A mobile robot charges by backing against a dock with two sprung pins. This part is the robot's half of one pole.

- It sits in a 6.6 mm hole through an insulating block 20 mm thick. The two poles are 52 mm apart.
- The body's skin lies 25 mm in front of the block's rear face. The contact must stay at least 1 mm behind the skin.
- The dock's pins have 6 mm tips and may arrive up to 6 mm off centre, in any direction.
- Charging current is 24 A at 48 V. A ring terminal for M6, 1.2 mm thick, connects at the rear, and must come off without loosening the contact.
- Dusty air, with several dockings a day.
- 2,000 a year.

A pin with a 6 mm tip that lands 6 mm off centre needs a face at least 18 mm across. The head is 20 mm across and 3 mm thick. It ends 23 mm from the block's rear face, 2 mm behind the skin.

Head and stud are one piece, so no joint inside the pole can heat up. It is turned from copper bar. The M6 stud has about 20 mm² of section, and 24 A makes 1.2 A/mm², which stays cool. Silver plating of 5 µm keeps the touching face conductive as it tarnishes.

The stud is 35 mm long. The block takes 20 mm, a first nut 5.2 mm, the terminal 1.2 mm and a second nut 5.2 mm, which leaves 3.4 mm over. The first nut clamps the contact and the second only the cable, so the cable comes off alone. The tip is chamfered to start the nuts.

The part in build123d (millimetres):

```python
"""Charging contact. z = 0 is the underside of the head, on the block's front face, 20 mm in front of its rear face; the stud points toward -z."""

from functools import cache
from build123d import *

PLAN = Plane.XY
FRONT = Plane.XZ
CONTACT_D = 20
CONTACT_T = 3
CONTACT_L = 35


def turned(profile, at=((0, 0),), on=PLAN, mode=Mode.ADD):
    """A revolved profile of (diameter, height) points."""
    solid = revolve(FRONT * outline([(d / 2, z) for d, z in profile]), Axis.Z, mode=Mode.PRIVATE)
    with Locations([on.location * Pos(x, y) for x, y in at]):
        add(solid, mode=mode)


def outline(points, radius=0):
    if sum(a[0] * b[1] - a[1] * b[0] for a, b in zip(points, [*points[1:], points[0]])) < 0:
        points = points[::-1]
    with BuildSketch() as sketch:
        Polygon(*points, align=None)
        if radius:
            fillet(sketch.vertices(), radius)
    return sketch.sketch


@cache
def make_charging_contact():
    with BuildPart() as piece:
        turned([(0, -CONTACT_L), (4.6, -CONTACT_L), (6, 0.7 - CONTACT_L), (6, 0), (CONTACT_D, 0), (CONTACT_D, CONTACT_T), (0, CONTACT_T)])
    return piece.part


result = make_charging_contact()
```
